Design the body-side half shell of a toy dinosaur's right arm. A rocker swings the arm, and when a child forces it, it must click round at about 0.18 N m instead of breaking.
- Datum: shoulder axis, X forward, Z up, Y toward the body, seam with the outer shell at y = 0 (mm).
- Rocker: a 7 mm post on the axis reaches y = -3. Its face at y = 7.4 has twelve teeth, 0.8 high, from radius 3.8 to 6.1, one of them 47 degrees above X.
- Spring: 9.2 outside, 7 long when fitted, 17 N, held by a washer at the post's end.
- Body: the recess round the shoulder has radius 17 and its floor at y = 7.7.
- Outer shell: it sets the outline, with two claws ending near x = 79 and 85. It has a 2.6 pin, 3.5 long, at (15, -16), and a boss 6.4 deep at (47, -13) for a 2.6 x 8 screw with a 4.9 head, driven from this side.
- 100,000 a year.

The shoulder decides this shell. A collar 15 mm across ends at y = 7.4 on the rocker's face, 0.3 clear of the body's recess. Twelve notches, 0.8 deep, are sunk in it and turned to 47 degrees, so the arm sits right when the teeth are home. The post passes through a 7.2 bore.

With the washer at y = -3 and a 7 mm spring, the spring's seat falls at y = 4. That leaves a floor 3.4 thick between the spring and the collar's face, and 2.6 under the notches, which carries the 17 N and the clicking.

The rest is a 1.8 mm ABS shell. It is injection moulded in a tool that opens along Y, with creases and scales outside only. Solid, the two clawed fingers would be up to 3.8 thick, twice the wall, and could sink and cool last. So they are cored from the seam, 2 mm deep where they are thickest, which leaves 1.8, and about 1.3 under their creases. Only the claws stay solid, and they are under 2.8 thick. A socket takes the outer shell's pin. The screw's head sits in a 5.4 well on a 2.4 floor, so 5.6 mm of thread enters the boss and stays off its bottom at 6.4.

CAD program (build123d, mm):

```python
"""Right inner arm."""

import math
from bisect import bisect
from functools import cache
from itertools import accumulate
from build123d import *

WALL = 1.8
DRAFT, SLIGHT = math.tan(math.radians(1)), math.tan(math.radians(0.7))  # on walls; on bosses, ribs and bores
ROOT = 0.5
SPINE, SPINE_ANGLE = 78, 31  # hip axis to shoulder axis
ARM_Y = 36
HIP_FLOOR, SHOULDER_FLOOR = 25, 28.3  # floors of the recesses in the flank
LEFT_ARM_DOWN = 24
CRANK_REACH, CRANK_THROW = 45.5, 9.3  # the crank lies on the spine, this far from the hip
SWING, ARM_SWING = (math.degrees(math.atan(CRANK_THROW / reach)) for reach in (CRANK_REACH, SPINE - CRANK_REACH))
ARM = [(14, 6, -14, -6), (18, 0, -9, -16), (21, -6, 0, -23), (25, -8, 14, -28), (32, -9, 31, -27), (43, -7, 46, -21), (53, -3, 58, -15), (60, 2, 66, -11)]
ARM_OUT = (9, 10, 10, 10, 9.5, 8, 6.5, 5.5)
ARM_IN = (7, 7, 7, 7, 7, 6.5, 6, 5)
ARM_RELIEF = [(2, 10, -2, 2, 2, -8), (1.5, 7, 15, -8), (-1.5, 5, 24, -10, 20, -18), (1.5, 8, 32, -16, 42, -14)]
ARM_FOLDS = [(-0.6, 2, x, -4 + (x - 50) * 0.5, x + 4, -18 + (x - 50) * 0.5) for x in (49, 53, 57, 61)]
FINGERS = [[(55, -1, 60, -7, 3.8), (65, 6, 70, 0, 3.8), (71, 9, 74.5, 4, 3.4), (72.5, 9, 75, 5, 2.6), (75, 10, 77, 7, 2)],
           [(59, -6, 61, -13, 3.8), (70, -2, 72, -9.5, 3.8), (77, 0, 78, -6.5, 3.4), (78.5, -0.5, 79.5, -5.5, 2.6), (81.5, 0, 82, -3.5, 2)]]  # each steps down to its claw
FINGER_FOLDS = [[(-1.2, 1.6, x - 3, z + 4, x + 3, z - 4) for x, z in ((64.5, 1), (67.5, 3), (70.5, 5))], [(-1.2, 1.6, x - 1, z + 4, x + 1, z - 4) for x, z in ((68, -7), (71.5, -5.5), (75, -4))]]
GRAIN, FURROW = 7, 0.12  # pitch of the scales, and depth between them as a part of it
DOME = [(0.34, 0.94, 0.94), (0.64, 0.77, 0.76), (0.82, 0.58, 0.55), (0.93, 0.4, 0.3), (1, 0.22, 0)]  # run, breadth and height of a form's round end
LEAN = 0.05  # draft of the skin at its seam
PILOT, CLEAR, WELL, SEAT = 2.1, 2.9, 5.4, 1.8  # holes for the thread, the shank and the head; floor under the head
ARM_SEAT = 2.4  # keeps the screw off the floor of the forearm's short boss
BOSS = 5.2
PIN = 2.6
PIN_L = 3.5
PLAY = 0.2
ARM_SCREWS, ARM_PINS = [(47, -13)], [(15, -16)]
CLICK_RIDGE, CLICKS = [(-0.8, 0), (-0.1, 0.8), (0.1, 0.8), (0.8, 0)], 12  # a forced arm clicks round at 0.18 N m, which puts 8 N on the crank's pin
CLICK_POST = 7
CLICK_SEAT = 3.4
ROCKER_Y = HIP_FLOOR - 9
HUB = 13
HUB_L = 9.3
ARM_ROCKER_Y = ROCKER_Y + SHOULDER_FLOOR - HIP_FLOOR


def rounded(row, depth, way):
    """Rows that close a form with a dome, `depth` beyond this row."""
    xa, za, xb, zb, w, na, nb = row
    x, z, span, out = (xa + xb) / 2, (za + zb) / 2, math.hypot(xb - xa, zb - za), []
    for run, wide, high in DOME:
        dx, dz = (za - zb) * way * depth * run / span, (xb - xa) * way * depth * run / span
        out.append((x + (xa - x) * wide + dx, z + (za - z) * wide + dz, x + (xb - x) * wide + dx, z + (zb - z) * wide + dz, w * high, 2 + (na - 2) * high, 2 + (nb - 2) * high))
    return out


def even(rows, step):
    """Rows at even steps, on curves that pass through the given ones without overshoot."""
    steps = [math.hypot(max(math.dist(a[:2], b[:2]), math.dist(a[2:4], b[2:4])), a[4] - b[4]) for a, b in zip(rows, rows[1:])]
    rates = [[(v - u) / h for u, v in zip(a, b)] for a, b, h in zip(rows, rows[1:], steps)]
    slopes = [rates[0], *([2 * p * q / (p + q) if p * q > 0 else 0 for p, q in zip(a, b)] for a, b in zip(rates, rates[1:])), rates[-1]]
    run, count, out = [0, *accumulate(steps)], max(round(sum(steps) / step), 24), []
    for i in range(count):
        k = bisect(run, s := run[-1] * i / count) - 1
        t, h = (s - run[k]) / steps[k], steps[k]
        out.append([(1 + 2 * t) * (1 - t) ** 2 * a + t * (1 - t) ** 2 * h * p + t * t * (3 - 2 * t) * b + t * t * (t - 1) * h * q
                    for a, b, p, q in zip(rows[k], rows[k + 1], slopes[k], slopes[k + 1])])
    return out + [rows[-1]]


def inward(rows, wall):
    """The same rows, one wall further in."""
    out = []
    for k, (xa, za, xb, zb, w, na, nb) in enumerate(rows):
        p, q, span = rows[max(k - 1, 0)], rows[min(k + 1, len(rows) - 1)], math.hypot(xb - xa, zb - za)
        ex, ez = (xb - xa) / span, (zb - za) / span
        ahead = [abs((q[i] - p[i]) * ez - (q[i + 1] - p[i + 1]) * ex) for i in (0, 2)]
        a, b = (wall * min(math.dist(p[i:i + 2], q[i:i + 2]) / run, 1.5) for i, run in zip((0, 2), ahead))
        out.append((xa + ex * a, za + ez * a, xb - ex * b, zb - ez * b, w - wall * min(math.hypot(1, 2 * (q[4] - p[4]) / sum(ahead)), 1.5), na, nb))
    return out


def swell(x, z, relief):
    """Height of the relief at a place on the flank."""
    total = 0
    for height, reach, *line in relief:
        xs, zs = line[::2], line[1::2]
        if not (min(xs) - reach < x < max(xs) + reach and min(zs) - reach < z < max(zs) + reach):
            continue
        spots, near = list(zip(xs, zs)), reach
        for (x0, z0), (x1, z1) in zip(spots, spots[1:] or spots):
            t = min(max(((x - x0) * (x1 - x0) + (z - z0) * (z1 - z0)) / ((x1 - x0) ** 2 + (z1 - z0) ** 2 or 1), 0), 1)
            near = min(near, math.hypot(x - x0 - t * (x1 - x0), z - z0 - t * (z1 - z0)))
        total += height * (1 - (near / reach) ** 2) ** 2
    return total


def furrow(x, z, pitch):
    """Depth of the hide's pattern: scales in staggered, uneven courses, with furrows between them."""
    i, j = round(x / pitch), round(z / pitch)
    near = sorted(math.hypot(x / pitch - a - 0.25 * math.sin(7 * a + 11 * b) - b % 2 * 0.4, z / pitch - b - 0.25 * math.sin(13 * a + 5 * b))
                  for a in range(i - 2, i + 2) for b in range(j - 1, j + 2))
    return FURROW * pitch * max(1 - (near[1] - near[0]) / 0.5, 0) ** 2


def faired(points):
    return [points[0], *(tuple((a + b * 4 + c) / 6 for a, b, c in zip(*three)) for three in zip(points, points[1:], points[2:])), points[-1]]


def form(rows, ends, inset=0.0, relief=(), folds=(), grain=0, step=2.5):
    """Half of a sculpted link, standing on y = 0: a surface through its rows, `inset` under the skin, closed by domes as deep as `ends`.
    It rises from its seam without an undercut, so that it leaves a mould along Y."""
    rows = [(*r[:5], *(r[5:] or (2.3,)) * 2)[:7] for r in rows]
    rows = inward(rows, inset) if inset else rows
    step = grain / 4 if grain and not inset else step
    rows, grid = even(rounded(rows[0], ends[0] - inset, -1)[::-1] + rows + rounded(rows[-1], ends[1] - inset, 1), step), []
    count = max(round(max(math.dist(r[:2], r[2:4]) * 0.6 + 1.5 * r[4] for r in rows) / step), 14)
    for row, (xa, za, xb, zb, w, na, nb) in enumerate(rows):
        half, fine, points = math.hypot(xb - xa, zb - za) / 2, [], []
        for k in range(121):
            c, n = math.cos(k * math.pi / 120), na if k < 60 else nb
            rise = math.sin(k * math.pi / 120) ** (2 / n) if 0 < k < 120 else 0
            fine.append((-(half - min(LEAN * w, half / 4) * rise) * math.copysign(abs(c) ** (2 / n), c), rise))
        run = [0, *accumulate(math.hypot(b[0] - a[0], (b[1] - a[1]) * w) for a, b in zip(fine, fine[1:]))]
        for k in range(count + 1):
            i = min(bisect(run, s := run[-1] * k / count), 120) - 1
            u, rise = (a + (b - a) * (s - run[i]) / (run[i + 1] - run[i]) for a, b in zip(fine[i], fine[i + 1]))
            x, z, fade = (xa + xb + (xb - xa) * u / half) / 2, (za + zb + (zb - za) * u / half) / 2, min(rise / 0.7, 1) * min(w / 8, 1)
            hide = 0 if inset else (swell(x, z, folds) - (grain and furrow(x, z, grain))) * min(max(min(row, len(rows) - 1 - row) - 4, 0) / 4, 1)
            points.append((x, rise * w + (swell(x, z, relief) + hide) * fade * fade * (3 - 2 * fade), z))
        grid.append(faired(points))
    skin = Face.make_surface_from_array_of_points([faired(line) for line in zip(*grid)], tol=0, min_deg=3, max_deg=3)
    return Solid(Shell([skin, Face(skin.outer_wire())]))


def block(x0, x1, y0, y1, z0, z1):
    return Solid.make_box(x1 - x0, y1 - y0, z1 - z0, Plane((x0, y0, z0)))


def post(at, d, y0, y1, draft=DRAFT):
    """A round pin along Y, `d` across at y0, that narrows toward y1 by the draft."""
    plane, length = Plane((at[0], y0, at[1]), x_dir=(1, 0, 0), z_dir=(0, y1 - y0, 0)), abs(y1 - y0)
    return Solid.make_cone(d / 2, d / 2 - draft * length, length, plane) if draft else Solid.make_cylinder(d / 2, length, plane)


def peg(at, d, y0, y1, lead=0.4, draft=SLIGHT):
    """A pin with a lead-in at y1."""
    end = y1 - math.copysign(lead, y1 - y0)
    return post(at, d, y0, end, draft).fuse(post(at, d - 2 * draft * abs(end - y0), end, y1, 1))


def place(at=(0, 0), angle=0, y=0):
    """A frame at (x, z) whose X points `angle` degrees upward."""
    return Location((at[0], y, at[1]), (0, -angle, 0))


def flipped(shape):
    return shape.mirror(Plane.XZ)


def with_roots(solid, roots):
    """A shell, its skin or its room, with those of the ribs' roots rounded that lie on it."""
    middles = [root @ 0.5 for root in roots]
    edges = [edge for edge in solid.edges() for middle in [edge @ 0.5] if any((middle - other).length < 0.01 for other in middles)]
    return solid.fillet(ROOT, edges) if edges else solid


FAR, DEEP = 400, 60
BELOW = block(-FAR, FAR, -FAR, 0, -FAR, FAR)  # all that lies beyond a half shell's seam


def boss(at, hole=PILOT, start=0.0, deep=12, d=BOSS):
    return post(at, d, start, DEEP, -SLIGHT).cut(post(at, hole + 0.04, start, start + deep, SLIGHT))


def well(at, seat=SEAT):
    """The hole for a screw, from the outside."""
    return post(at, WELL, seat, DEEP, -SLIGHT).fuse(post(at, CLEAR, -1, seat, 0))


def well_wall(at):
    return post(at, WELL + 2.4, 0, DEEP, -SLIGHT)


def dowel(at, male, low=0.0, high=0.0, d=PIN, deep=12):
    """One of two posts that meet in a pin, and leave room on it from y = low to high; the male one is on the right."""
    if male:
        return post(at, d + 1.6, -low, DEEP, -SLIGHT).fuse(peg(at, d, -low, -high - PIN_L))
    return boss(at, d + 0.12, high, deep, d + 2.6)


def half_shell(skin, room, inside, way, roots=()):
    """What a mould needs of a half shell: its skin, the room in it, what stands beyond the seam and the roots that are rounded; mirrored if `way` is negative."""
    proud = [solid & BELOW for solid in inside if solid.bounding_box().min.Y < -0.01]
    turn = flipped if way < 0 else lambda shape: shape
    return turn(skin), turn(room), [turn(solid) for solid in proud], [turn(edge) for edge in roots]


def shell(skin, room, proud, roots=()):
    with BuildPart() as half:
        add(skin)
        add(room, mode=Mode.SUBTRACT)
        if proud:
            add(proud)
        if roots:
            add(with_roots(half.solid(), roots), mode=Mode.REPLACE)
    return half.part


def hub(top, seat):
    """On an inner shell: the collar outside, which ends at `top`, and the boss inside, which ends at `seat`."""
    return post((0, 0), HUB + 2, seat + 1, top), post((0, 0), HUB + 1.6, seat, DEEP, -DRAFT)


def arm_form(outer, inset=0.0):
    return form([(*row, w, 2.2) for row, w in zip(ARM, ARM_OUT if outer else ARM_IN)], (15, 6), inset, ARM_RELIEF if outer else (), ARM_FOLDS, GRAIN - 2)


@cache
def arm_parts(outer, click_angle):
    face = ARM_Y - ARM_ROCKER_Y - HUB_L
    collar, seat = hub(face, face - CLICK_SEAT)
    notches = [place(angle=click_angle, y=face) * flipped(ridge) for ridge in ridges(CLICK_RIDGE, CLICKS, 0, CLICK_POST / 2 - 0.5, HUB / 2)]
    with BuildPart() as skin:
        add(arm_form(outer))
        for finger, folds in zip(FINGERS, FINGER_FOLDS):
            add(form(finger, (3, 3), folds=folds))
        if not outer:
            add(collar)
            add([post((0, 0), CLICK_POST + PLAY, 0, face, 0), *notches] + [well(at, ARM_SEAT) for at in ARM_SCREWS], mode=Mode.SUBTRACT)
    inside = [boss(at, deep=6.4) if outer else well_wall(at) for at in ARM_SCREWS] + [dowel(at, outer, deep=4.5) for at in ARM_PINS]
    inside += [seat] * (not outer)
    with BuildPart() as room:
        add(arm_form(outer, WALL))
        add([form(finger[:3], (3, 3), WALL) for finger in FINGERS])  # cores the fingers as far as their claws
        add(inside, mode=Mode.SUBTRACT)
    return skin.part, room.part, inside


def arm_half(outer, side):
    click_angle = SPINE_ANGLE - side * ARM_SWING + (LEFT_ARM_DOWN if side > 0 else 0)
    return half_shell(*arm_parts(outer, 0 if outer else click_angle), side if outer else -side)


def ridges(section, count, y, inner, outer):
    """A clutch's teeth, which run outward across a face."""
    ridge = Solid.extrude(Face(Wire.make_polygon([(inner, y + high, along) for along, high in section])), (outer - inner, 0, 0))
    return [place(angle=360 / count * k) * ridge for k in range(count)]


result = shell(*arm_half(False, -1))
```
